In the force coil of a precision balance, this part gathers the flux of two magnets and sends it outward through a moving coil.

- It lies between two ring magnets, 30 mm outside and 5.2 mm bore, that face it with like poles.
- A non-magnetic pin of 5 mm runs through the stack and centres it.
- The coil is 10 mm high, centred on this part's mid-height, and moves 0.7 mm up and down.
- The coil's support has a bore of 31.4 mm; keep at least 0.5 mm of air all round.
- About 0.6 mWb leaves through the rim.
- The coil's force per ampere should hardly change over the travel.
- Dry indoor air, 10 to 30 °C; 2,000 a year.

The part has to carry flux and sit true on the pin. Mild steel does the first at low cost, and turning with a reamed bore does the second: 5.03 mm on the 5 mm pin.

The outside is 30 mm, flush with the magnets, which leaves 0.7 mm of air to the coil's support.

I make it 8 mm high, 2 mm less than the coil. The coil then stands over by 1 mm at each end and still covers the whole rim when it moves 0.7 mm. The rim has an area of π x 30 x 8 = 754 mm², so 0.6 mWb gives 0.8 T, well below saturation. A thin nickel plating keeps rust off the air gap.

CAD program (CadQuery, mm):

```python
"""Pole plate."""

import cadquery as cq

POLE_D = 30
POLE_H = 8
CORE_PIN_D = 5

d = POLE_D
bore = CORE_PIN_D + 0.03
height = POLE_H

ring = cq.Workplane("XY").circle(d / 2).circle(bore / 2).extrude(height)

result = ring
```
